A marching drum hangs from its player's shoulders on two of these.

- Each is held at the front, on a flat cross plate 40 mm high, by two M5 bolts 18 mm apart, one above the other and centred on the plate.
- It goes up the chest and over the shoulder, and must not slip off forwards. Measured along the plate, the top of the shoulder is at least 150 mm above the bolts' middle, and the shoulder up to 180 mm deep from front to back, with an 8 mm pad inside the hook.
- In marching, each shoulder pushes up with 70 N, as much as 140 mm behind the bolts.
- No sharp end at the player's back.
- Sweat, rain, and as little weight as possible; 6,000 a year.

The load bends the hook most at its bolts: 70 N x 140 mm = 9.8 Nm. In a 40 x 6 mm strip with a 5.5 mm hole, that is 47 MPa, which aluminium 6061-T6 carries with a wide margin for thousands of steps.

The strip runs 86 mm straight up from the lower edge of the cross plate, then curves through 155 degrees at 109 mm inside radius. With the pad in, the opening is 202 mm for a 180 mm shoulder, and the crown is 167 mm above the bolts. A straight tail of 40 mm reaches down behind the shoulder and keeps the hook from slipping forwards. Its corners are rounded by 18 mm, so the end is nearly a half circle.

One flat blank, cut with its holes, rolled and powder coated, makes the whole part. The radius is 18 times the thickness, so the hard alloy can be rolled as it is.

The part in FreeCAD (millimetres):

```python
"""Shoulder hook. X runs up the cross plate from the middle between the bolts, Z forward from the plate's front face."""

import math

import FreeCAD as App
import Part
from FreeCAD import Vector

BAR_WIDE = 40
HOOK_BOLTS = (-9, 9)
HOOK_T = 6
HOOK_FRONT = 86
HOOK_R = 109
HOOK_ARC = 155
HOOK_TAIL = 40
CLEAR = {4: 4.5, 5: 5.5, 6: 6.6}

START_X = -BAR_WIDE / 2
BEND_X = START_X + HOOK_FRONT


def on_bend(radius, angle):
    """The point at an angle along the bend, from its start at the front."""
    a = math.radians(angle)
    return Vector(BEND_X + radius * math.sin(a), 0, -HOOK_R + radius * math.cos(a))


def strip(thick, wide):
    """Drawn from the side: along the inside face to the tail's end, then back along the outside."""
    a = math.radians(HOOK_ARC)
    tail = Vector(math.cos(a), 0, -math.sin(a)) * HOOK_TAIL
    inside_start = Vector(START_X, 0, 0)
    inside_bend = on_bend(HOOK_R, HOOK_ARC)
    outside_bend = on_bend(HOOK_R + thick, HOOK_ARC)
    outside_start = Vector(START_X, 0, thick)
    profile = Part.Wire([
        Part.LineSegment(inside_start, Vector(BEND_X, 0, 0)).toShape(),
        Part.Arc(Vector(BEND_X, 0, 0), on_bend(HOOK_R, HOOK_ARC / 2), inside_bend).toShape(),
        Part.LineSegment(inside_bend, inside_bend + tail).toShape(),
        Part.LineSegment(inside_bend + tail, outside_bend + tail).toShape(),
        Part.LineSegment(outside_bend + tail, outside_bend).toShape(),
        Part.Arc(outside_bend, on_bend(HOOK_R + thick, HOOK_ARC / 2), Vector(BEND_X, 0, thick)).toShape(),
        Part.LineSegment(Vector(BEND_X, 0, thick), outside_start).toShape(),
        Part.LineSegment(outside_start, inside_start).toShape(),
    ])
    return Part.Face(profile).extrude(Vector(0, wide, 0)).translated(Vector(0, -wide / 2, 0))


def edges_along(shape, direction):
    """The straight edges parallel to a direction."""
    return [
        e for e in shape.Edges
        if isinstance(e.Curve, Part.Line) and e.Curve.Direction.cross(direction).Length < 1e-6
    ]


def hook_layer(thick, wide):
    a = math.radians(HOOK_ARC)
    across_tail = Vector(math.sin(a), 0, math.cos(a))
    layer = strip(thick, wide)
    layer = layer.makeFillet(wide / 2 - 2, edges_along(layer, across_tail))
    return layer.makeFillet(4, edges_along(layer, Vector(0, 0, 1)))


hook = hook_layer(HOOK_T, BAR_WIDE)
for x in HOOK_BOLTS:
    hook = hook.cut(Part.makeCylinder(CLEAR[5] / 2, 2 * HOOK_T, Vector(x, 0, -HOOK_T)))

result = hook
Part.show(result)
```
